Two of these rails hang an exchangeable pipetting head, up to 4 kg, on its host. Design one that serves on both sides, turned round; 600 a year.

Measure x from the middle of the host's dovetail and height from the seat in the head's top plate. The host's dovetail has 45° flanks and brings its own running play. The slot for it has a half-width of 29 at the seat and 24 at 5 mm above it, and is straight from there up. It slides in lengthwise, and the head may be offered slightly low or askew.

The seat runs from x = 29 to a wall at 38.6, is 52.2 long, and its outer corners have a radius of 3. It has M4 threads at x = 33, 12.5 either side of mid-length, and a 3 mm dowel at x = 34, mid-length, standing 4 mm up. Allow the whole 40 N on one rail. The rail is wiped with alcohol and sees a head change often.

Strength is no issue: 40 N on a 5 mm overhang, 52 long and 8 thick at its root, gives under 1 MPa. Wear from sliding is the concern, so I mill it from 303 stainless, then tumble and passivate it.

The section is 14.5 wide and 8 high. A 45° flank takes the lower 5 mm, and a 3 mm land above it keeps the lip from being a sharp edge. At each end the last 4.5 mm of lip and flank turn outward by 25° and fall back about 2 mm. That guides the dovetail in from either side and lifts a head offered low.

Two countersunk M4 screws leave the top flush, and the dowel fixes the place along the slot. Length and outer edge leave 0.1 mm to the seat's walls. The rail is symmetrical about mid-length, so one piece fits left and right.

The part in OpenSCAD (millimetres):

```openscad
// Dovetail rail.

$fn = 96;

SIDES = [1, -1];

CLEARANCE = 4.5;
COUNTERSINK = 9;  // ISO 10642 heads
DOWEL_DEPTH = 4.5;
DOWEL_FREE = 3.02;
DOVETAIL_LIP = 24;
DOVETAIL_OUT = 38.5;
DOVETAIL_T = 8;
DOVETAIL_LAND = 3;
DOVETAIL_L = 52;
DOVETAIL_R = 3;
// lip and flank fall back 2 at each end, and lift a head that is offered low
DOVETAIL_ENTRY = 4.5;
DOVETAIL_ENTRY_ANGLE = 25;
DOVETAIL_SCREW_X = 33;
DOVETAIL_SCREW_Y = 12.5;
DOVETAIL_DOWEL_X = DOVETAIL_SCREW_X + 1;

flank = DOVETAIL_T - DOVETAIL_LAND;
eps = 0.01;

// Goes down from a face that looks up, and through
module countersunk(depth) {
    sink = (COUNTERSINK - CLEARANCE) / 2;
    translate([0, 0, -depth - eps])
        cylinder(d = CLEARANCE, h = depth + 2 * eps);
    translate([0, 0, -sink])
        cylinder(r1 = CLEARANCE / 2, r2 = COUNTERSINK / 2 + eps, h = sink + eps);
}

module outline() {
    hull() {
        translate([DOVETAIL_LIP, -DOVETAIL_L / 2])
            square([DOVETAIL_OUT - DOVETAIL_LIP - DOVETAIL_R, DOVETAIL_L]);
        for (s = SIDES)
            translate([DOVETAIL_OUT - DOVETAIL_R, s * (DOVETAIL_L / 2 - DOVETAIL_R)])
                circle(DOVETAIL_R);
    }
}

difference() {
    linear_extrude(DOVETAIL_T)
        outline();

    // The 45 degree flank that hangs on the host's dovetail
    translate([DOVETAIL_LIP, 0, 0])
        rotate([90, 0, 0])
            linear_extrude(2 * DOVETAIL_L, center = true)
                polygon([[-eps, -eps], [flank + eps, -eps], [-eps, flank + eps]]);

    // Lead-ins: the same section, turned outward
    for (s = SIDES)
        translate([DOVETAIL_LIP, s * (DOVETAIL_L / 2 - DOVETAIL_ENTRY), 0])
            rotate([0, 0, -s * DOVETAIL_ENTRY_ANGLE])
                rotate([90, 0, 0])
                    linear_extrude(4 * DOVETAIL_ENTRY, center = true)
                        polygon([
                            [-flank, -eps],
                            [flank + eps, -eps],
                            [0, flank],
                            [0, DOVETAIL_T + eps],
                            [-flank, DOVETAIL_T + eps]
                        ]);

    for (s = SIDES)
        translate([DOVETAIL_SCREW_X, s * DOVETAIL_SCREW_Y, DOVETAIL_T])
            countersunk(DOVETAIL_T);

    translate([DOVETAIL_DOWEL_X, 0, -eps])
        cylinder(d = DOWEL_FREE, h = DOWEL_DEPTH + eps);
}
```
